Design the upper half of an indoor quadcopter's body; it clamps the circuit board and carries a removable cover. Origin: rotors' centre, floor z = 0, nose −y, mm.

- Lower half: meets at z 14.7. Its 3.1 spigots rise to z 17 at (±4.2, −11) and (±4.4, 12.5), and take 1.4 x 5 screws with 2.7 heads.
- Board: top at z 15.5; 4.4 wide fingers run out along the diagonal arms.
- Motor pods: grip the arms at radius 2.95, from 37.1 to 42 out; a 2.7 dowel passes at 39.6.
- Cover: seat at z 19 (y −19), 22.7 (y −2), 24 (y 11). Hooks: outer faces x ±6.6, rear edges y 5, catch z 17.9. It swings on from the nose, where its 17.6 wide face reaches down to z 14.7 ahead of y −16.
- Antenna: rises within x ±2.7, y −7.6 to 4.5.
- Barometer: foam pad 4 x 4, top at z 20.1, at (8.2, −4.5).
- Infrared receiver: looks rearward at x 0, z 16.6.
- Infrared lamps: two, 3 mm round, look forward at x ±11.1, z 12.5, from y −15 to −20.2. They lie in slots of the lower half that are open at z 14.7, and are to be closed from above.

Yearly need: 50,000.

Everything here can point up or down, so I arrange the part for a straight-pull mould without slides, in PC-ABS with 1 mm walls.

The four screw wells reach down to the board's top. Each bore leaves 0.2 mm above its spigot, so the screw clamps the board and the frame doesn't bottom on the spigot. A 3 mm well clears the 2.7 mm head.

The deck is 1.2 mm thick and follows the cover's seat, which is sunk 0.2 mm so that the cover's flanks are located. A 7.4 x 17.4 mm window passes the antenna. Two sleeves end at z 17.9 and form the ledges for the cover's hooks. The front of each way leans 28 degrees, which gives the hooks room to swing in.

A round boss brings a flat seat down to the foam pad, and a 4 mm wide window in the tail serves the receiver. The arms' end halves are cut away by the board's thickness, so the fingers lie between the two frames.

The model, in CadQuery:

```python
"""Upper frame."""

import math
import cadquery as cq

MOTOR_PITCH = 68
REACH = MOTOR_PITCH / math.sqrt(2)  # centre to a motor
ARMS = {"front left": -45, "rear left": 45, "rear right": 135, "front right": 225}
SPLIT = 14.7  # the arms' axis, where frames and pods part
WALL, POD_WALL = 1, 0.95
PLAY = 0.1  # of a moulded fit
DRAFT = 1
HULL = [(0, -22.5, 1.6), (3.4, -22, 1.6), (6.4, -20.7, 1.6), (8.8, -19.1, 1.6), (11.4, -18.3, 1.6), (13.7, -16.4, 1.7), (15, -13, 1.8), (15.4, -9, 2),
        (15.1, -5, 2.1), (14.2, -1.5, 2.2), (13, 1.4, 2.2), (12.5, 3.7, 2.4), (13, 7, 3), (13.4, 11, 3.2), (13.2, 15, 3.2), (11.8, 18.5, 3.2), (8.6, 20.5, 3),
        (4.3, 21.1, 2.6), (0, 21.2, 2.6)]
HULL_LEAN = 0.035
RIM = [(-32, 14.4), (-26, 16.5), (-19, 19), (-14, 20.5), (-9, 21.6), (-2, 22.7), (4, 23.4), (11, 24), (20, 24.3), (34, 24.3)]  # y, z of the canopy's seat
SEAT_DEPTH = 0.2
BELLY_Z, BELLY_R = 9, 2.8
NUB_AT, NUB_D, NUB_Z = (12.4, 4.9), 1.6, (12.8, 16)
ARM_R = 3.9
STUB = 11  # motor axis to the seam round the arm
ARM_END = REACH - STUB
BLENDS = {"front left": 2.5, "rear left": 4}
VENT_W, VENT_PITCH, VENTS, VENT_FIRST = 1, 2, 4, 13.8
VENT_SILL = {1: (1.1, 1.9), -1: (1.6, 0.9)}  # upper and lower rows: off the arm's middle, off the split
NECK_R, NECK_L, NECK_FLAT, NECK_ROOT, END_WALL = ARM_R - POD_WALL, 4.9, 2, 0.3, 2  # the arm's end inside the pod; its flat lies so far under the split
FACE_R, FACE_Y, FACE_HALF, FACE_BACK, BROW_R = 12.4, -10.1, 8.8, -14, 2.2
CREST = [(-26, 21), (-21.5, 23.4), (-17, 25), (-10, 26.8), (-5, 27.5), (0, 27.8), (8, 27.7), (16, 27.6), (28, 27.7)]
FLANK = [(-6, 12.2, 1.9, 0.13), (-2, 11.8, 1.6, 0.15), (2, 11, 1.3, 0.19), (6, 9.8, 1, 0.24), (10, 8.3, 0.9, 0.3), (14, 6.7, 0.8, 0.34),
         (18, 5.1, 0.7, 0.34), (22, 3.4, 0.6, 0.3), (25.2, 2.1, 0.5, 0.25)]
ROOF_CAMBER, CANOPY_LEAN = 0.008, 0.04
CLIP_AT, CLIP_W, CLIP_T, CLIP_Z, BARB = (6.6, 5), 2, 0.9, 17.9, 0.35  # two hooks through the deck: their outer face, rear edge and catch
CLIP_TIP, CLIP_LEAN, WAY_LEAN = 1.2, 14, 28  # their length under the catch; the front edge of each, and of its way, leans for that swing
CLEAR_D = 1.55
WELL_D = 3
POSTS = [(side * x, y) for x, y in ((4.2, -11), (4.4, 12.5)) for side in (1, -1)]
SPIGOT_D = 3.1
SPIGOT_TOP = 17
WELL_Z = 18.4
DECK_T, DECK_WINDOW, DECK_WINDOW_Y = 1.2, (7.4, 17.4), 0.3
TAIL_WINDOW, TAIL_WALL_Y = (4, 4), 19.6  # for the rear game receiver
POD_SCREW_X = -8.5
DOWEL_D = 2.7
BOARD_T = 0.8
FINGER_W = 4.4
LAMP_AT = (11.1, -15, 12.5)
LAMP_D = 3
LAMP_L = 5.2
LAMP_TAB = 1.1
BARO_AT = (8.2, -4.5)
FOAM_SIZE = (4, 4, 4)
FOAM_SEAT_Z = 20.1


def on_curve(table, at):
    """The value at a place on a smooth curve through a table of (place, value)."""
    last = len(table) - 1
    k = min(max(sum(place <= at for place, _ in table) - 1, 0), last - 1)

    def slope(i):
        (a, p), (b, q) = table[max(i - 1, 0)], table[min(i + 1, last)]
        return (q - p) / (b - a)

    (a, p), (b, q) = table[k], table[k + 1]
    t, h = (at - a) / (b - a), b - a
    return (1 + 2 * t) * (1 - t) ** 2 * p + t * (1 - t) ** 2 * h * slope(k) + t * t * (3 - 2 * t) * q + t * t * (t - 1) * h * slope(k + 1)


def block(x, y, z):
    """A box between two values on each axis."""
    (x0, x1), (y0, y1), (z0, z1) = sorted(x), sorted(y), sorted(z)
    return cq.Workplane("XY", origin=(x0, y0, z0)).box(x1 - x0, y1 - y0, z1 - z0, centered=False)


def post(at, d, z0, z1, draft=0.0):
    """An upright round of diameter d at z0, which narrows toward z1 by the draft."""
    base, way = cq.Vector(*at, z0), cq.Vector(0, 0, z1 - z0)
    high = abs(z1 - z0)
    if draft:
        return cq.Workplane(obj=cq.Solid.makeCone(d / 2, d / 2 - high * math.tan(math.radians(draft)), high, base, way))
    return cq.Workplane(obj=cq.Solid.makeCylinder(d / 2, high, base, way))


def on_arms(shape):
    """Copies of a shape that is drawn along +x, one on each arm."""
    return cq.Workplane().newObject([copy for angle in ARMS.values() for copy in shape.rotate((0, 0, 0), (0, 0, 1), angle).vals()])


def both(at):
    return [at, (-at[0], *at[1:])]


def direction(angle):
    """The level unit vector at an angle from +x."""
    return cq.Vector(math.cos(math.radians(angle)), math.sin(math.radians(angle)), 0)


def beyond_split(side, past=0.0):
    """All that lies above (1) or below (-1) the split."""
    return block((-90, 90), (-90, 90), (SPLIT - side * past, SPLIT + side * 40))


def airframe(side, inset=0.0):
    """The hull with its four blended arms, above (1) or below (-1) the split. With an inset, the room inside."""
    points = [(x, y) for x, y, _ in HULL] + [(-x, y) for x, y, _ in HULL[-2:0:-1]]
    outline = cq.Edge.makeSpline([cq.Vector(x, y, 0) for x, y in points], periodic=True)
    shoulders = [(y, r) for _, y, r in HULL]

    def level(p):
        return cq.Vector(p.x, p.y, on_curve(RIM, p.y) + SEAT_DEPTH - inset if side > 0 else BELLY_Z + inset)

    def section(step):
        edge, tangent = outline.positionAt(step / 80 % 1), outline.tangentAt(step / 80 % 1)
        spine = cq.Vector(-2, 0.62 * edge.y, 0)
        way = (edge - spine).normalized()
        slant = 1 / way.dot(cq.Vector(tangent.y, -tangent.x, 0))
        r = (on_curve(shoulders, edge.y) if side > 0 else BELLY_R) - inset

        def flank(z):
            return edge - way * (slant * (inset + HULL_LEAN * side * (z - SPLIT))) + cq.Vector(0, 0, z)

        corner, foot, heel = level(flank(level(edge).z)), flank(SPLIT - side * 10), spine + way
        a, b, base = level(corner - way * (r * slant)), flank(corner.z - side * r), heel + cq.Vector(0, 0, foot.z)
        if side > 0:
            crown = cq.Edge.makeSpline([level(heel + (a - heel) * (k / 4)) for k in range(5)], parameters=[0.0, 1.0, 2.0, 3.0, 4.0])
        else:
            crown = cq.Edge.makeLine(level(heel), a)
        return cq.Wire.assembleEdges([crown, cq.Edge.makeBezier([a, corner, b]), cq.Edge.makeLine(b, foot), cq.Edge.makeLine(foot, base),
                                      cq.Edge.makeLine(base, level(heel))])

    body = cq.Workplane(obj=cq.Solid.makeLoft([section(step) for step in range(-2, 43)]))
    body = body.intersect(block((0, 90), (-90, 90), (-90, 90)))
    for arm, blend in BLENDS.items():
        way = direction(ARMS[arm])
        end = cq.Plane(origin=way * (ARM_END - inset) + cq.Vector(0, 0, SPLIT), xDir=cq.Vector(0, 0, -side), normal=way * -1)
        body = body.union(cq.Workplane(end).circle(ARM_R - inset).extrude(ARM_END - 12))
        # The arm's edge on the hull
        body = body.faces("%CYLINDER").faces(">Y").edges("%BSPLINE").fillet(blend + inset)
    return body.intersect(beyond_split(side, inset)).mirror("YZ", union=True)


def mask(inset=0.0):
    """The canopy's outer body: a round face, a creased roof and a fin. With an inset, the room inside."""
    cuts = []
    for angle in range(-90, 1, 10):
        way = direction(angle)
        cuts.append((cq.Vector(-2, FACE_Y, 0), way, 2 * way.x + math.sqrt(FACE_R**2 - 4 * way.y**2) - inset, SPLIT + 7 * way.x**4, BROW_R, FLANK[0][3]))
    for before, (y, half, r, fall), after in zip(FLANK[:1] + FLANK, FLANK, FLANK[1:] + FLANK[-1:]):
        slant = math.hypot(1, (after[1] - before[1]) / (after[0] - before[0]))
        cuts.append((cq.Vector(-2, y - inset * (y == after[0]), 0), cq.Vector(1, 0, 0), half + 2 - inset * slant, on_curve(RIM, y), r, fall))

    def section(start, way, reach, height, r, fall):
        def roof(s):
            p = start + way * s
            return cq.Vector(p.x, p.y, on_curve(CREST, p.y) - fall * p.x - ROOF_CAMBER * p.x**2 - 1.05 * inset)

        def flank(z):
            return start + way * (reach - CANOPY_LEAN * (z - height)) + cq.Vector(0, 0, z)

        corner, cut = reach - CANOPY_LEAN * (roof(reach).z - height), max(r - 0.8 * inset, 0.25)
        a, b, foot = roof(corner - cut), flank(roof(corner).z - cut), flank(SPLIT - 2 - inset)
        heel = start + way + cq.Vector(0, 0, foot.z)
        top = cq.Edge.makeSpline([roof(1 + (corner - cut - 1) * k / 4) for k in range(5)], parameters=[0.0, 1.0, 2.0, 3.0, 4.0])
        return cq.Wire.assembleEdges([top, cq.Edge.makeBezier([a, flank(roof(corner).z), b]), cq.Edge.makeLine(b, foot), cq.Edge.makeLine(foot, heel),
                                      cq.Edge.makeLine(heel, roof(1))])

    body = cq.Workplane(obj=cq.Solid.makeLoft([section(*cut) for cut in cuts]))
    return body.intersect(block((0, 90), (-90, 90), (-90, 90))).mirror("YZ", union=True)


def above_seat(lift=0.0, half=17):
    """All that lies above the curved seat of the canopy."""
    front, rear = RIM[0][0], RIM[-1][0]
    return (
        cq.Workplane("YZ")
        .spline([(y, on_curve(RIM, y) + lift) for y in range(front, rear + 1, 3)])
        .lineTo(rear, 40)
        .lineTo(front, 40)
        .close()
        .extrude(half)
        .mirror("YZ", union=True)
    )


def vents(side):
    """The slots of one half of the arms."""
    off, sill = VENT_SILL[side]
    return on_arms(
        cq.Workplane("XY", origin=(REACH - VENT_FIRST - VENT_PITCH * (VENTS - 1) / 2, 0, SPLIT + side * sill))
        .rarray(VENT_PITCH, 2 * off + ARM_R, VENTS, 2)
        .slot2D(ARM_R, VENT_W, 90)
        .extrude(side * ARM_R)
    )


def neck_body(side, start, end, root):
    """One half of the neck's shape, from x = start to end: round, with a flat underneath and a chamfered root."""
    return (
        cq.Workplane("XY", origin=(0, 0, SPLIT))
        .polyline([(start, 0), (end, 0), (end, NECK_R), (start + root, NECK_R), (start, NECK_R + root)])
        .close()
        .revolve(360, (0, 0, 0), (1, 0, 0))
        .intersect(block((start, end), (-ARM_R, ARM_R), (SPLIT, SPLIT + ARM_R if side > 0 else SPLIT - NECK_FLAT)))
    )


def necks(side):
    """One half of the end wall and the neck of each arm. The pod closes round both halves, and its dowel pins them."""
    end_wall = cq.Workplane("YZ", origin=(ARM_END, 0, SPLIT)).circle(ARM_R - WALL / 2).extrude(-END_WALL)
    return on_arms(
        neck_body(side, ARM_END, ARM_END + NECK_L, NECK_ROOT)
        .faces(">X")
        .edges("%CIRCLE")
        .chamfer(0.25)
        .union(end_wall)
        .intersect(beyond_split(side))
        .cut(post((REACH + POD_SCREW_X, 0), DOWEL_D + PLAY, SPLIT - NECK_FLAT, SPLIT + ARM_R, -DRAFT / 2))
    )


def finger_ways():
    """The main board's fingers pass through the end walls, and lie between the halves of the necks."""
    half, z = FINGER_W / 2 + PLAY, (SPLIT - 1, SPLIT + BOARD_T)
    return on_arms(block((ARM_END - END_WALL - 0.2, ARM_END), (-half, half), z).union(block((ARM_END, ARM_END + NECK_L), (-ARM_R, ARM_R), z)))


def tail_wall(side):
    """The flat, drafted inside of the tail."""
    return block((-12, 12), (TAIL_WALL_Y, 30), (0, 30)).rotate((0, TAIL_WALL_Y, SPLIT), (1, TAIL_WALL_Y, SPLIT), side * DRAFT)


def nubs(side):
    """The half of the nub on each flank that lies on one side of the split."""
    left, right = [post(at, NUB_D, SPLIT, NUB_Z[side > 0], 3) for at in both(NUB_AT)]
    return left.union(right).edges("%CIRCLE").edges(">Z" if side > 0 else "<Z").fillet(0.4)


def deck_openings():
    """The window in the deck, the opening behind the face and the window in the tail."""
    (w, l), (tail_w, tail_h) = DECK_WINDOW, TAIL_WINDOW
    deck = cq.Workplane("XY", origin=(0, DECK_WINDOW_Y, SPLIT + 5)).rect(w, l).extrude(10).edges("|Z").fillet(1.5)
    nose_w, nose_l, high = 2 * FACE_HALF + 0.1, 12, 12
    spread = 2 * high * math.tan(math.radians(DRAFT))
    nose = (
        cq.Workplane("XY", origin=(0, FACE_BACK - nose_l / 2, SPLIT - 1))
        .rect(nose_w, nose_l)
        .workplane(offset=high)
        .rect(nose_w + spread, nose_l + spread)
        .loft()
    )
    return [deck, nose, block((-tail_w / 2, tail_w / 2), (TAIL_WALL_Y - 0.4, HULL[-1][1] + 0.5), (SPLIT - 1, SPLIT + tail_h))]


CLIP_SILL = on_curve(RIM, CLIP_AT[1] - CLIP_W) - 0.45  # where the hooks thicken


def clip_front(z):
    """The y of a hook's front edge at a height."""
    return CLIP_AT[1] - CLIP_W - (z - CLIP_Z + CLIP_TIP) * math.tan(math.radians(CLIP_LEAN))


def clip_ways(wall=0.0, low=CLIP_Z - 0.2):
    """The ways of the canopy's hooks, with room to spring inward and to swing, and a lead-in; with a wall, their sleeves."""
    x, y = CLIP_AT
    inner, outer, rear = x - CLIP_T - BARB - PLAY - wall, x + PLAY / 2 + wall, y + PLAY + wall

    def front(z):
        return clip_front(CLIP_Z) - PLAY - wall - (z - CLIP_Z) * math.tan(math.radians(WAY_LEAN))

    def section(z):
        draft = (z - CLIP_Z) * math.tan(math.radians(DRAFT / 2 + 0.1))
        x0, x1, y0, y1 = inner - draft, outer + draft, front(z), rear + draft
        return cq.Wire.makePolygon([cq.Vector(x0, y0, z), cq.Vector(x1, y0, z), cq.Vector(x1, y1, z), cq.Vector(x0, y1, z)], close=True)

    way = cq.Workplane(obj=cq.Solid.makeLoft([section(low), section(26)]))
    if not wall:
        way = way.union(
            cq.Workplane("XZ", origin=(0, rear, 0))
            .polyline([(x - 0.5, CLIP_SILL - 1.3), (x + BARB + PLAY, CLIP_SILL - PLAY), (x + BARB + PLAY, 26), (x - 0.5, 26)])
            .close()
            .extrude(rear - front(CLIP_SILL - 1.3))
        )
    return way.mirror("YZ", union=True)


def wells():
    """The screws' wells, which are cored from above."""
    return [post(at, WELL_D, WELL_Z, 26, -0.5) for at in POSTS]


room = airframe(1, WALL).cut(above_seat(-DECK_T)).cut(tail_wall(1))
frame = airframe(1).union(nubs(1)).cut(mask(-0.1).intersect(above_seat())).cut(room).union(necks(1))

# Screw wells that press on the main board, sleeves for the canopy's hooks and a seat for the barometer's foam
bosses = [post(at, WELL_D + 2 * WALL, SPLIT + BOARD_T, 26, -0.5) for at in POSTS]
bosses += [clip_ways(WALL + 0.1, CLIP_Z), post(BARO_AT, FOAM_SIZE[0] + 0.4, FOAM_SEAT_Z, 26, -DRAFT)]
above_bosses = above_seat(-WALL / 2)
for boss in bosses:
    frame = frame.union(boss.cut(above_bosses))
bores = wells() + [post(at, CLEAR_D, SPLIT, WELL_Z) for at in POSTS]
bores += [post(at, SPIGOT_D + PLAY, SPLIT, SPIGOT_TOP + 2 * PLAY, DRAFT / 2) for at in POSTS]
for opening in [*bores, clip_ways(), *deck_openings(), vents(1), finger_ways()]:
    frame = frame.cut(opening)

# Tabs of the rim close the slots over the lamps
rim = cq.Workplane().newObject([cq.Solid.extrudeLinear(face, cq.Vector(0, 0, -LAMP_TAB)) for face in frame.faces("<Z").vals()])
for x, y, z in both(LAMP_AT):
    tab = block((x - LAMP_D / 2, x + LAMP_D / 2), (y - LAMP_L, y), (z, SPLIT + 1)).intersect(rim)
    lamp = cq.Solid.makeCylinder(LAMP_D / 2 + PLAY, LAMP_L, cq.Vector(x, y, z), cq.Vector(0, -1, 0))
    frame = frame.union(tab).cut(cq.Workplane(obj=lamp))

result = frame
```
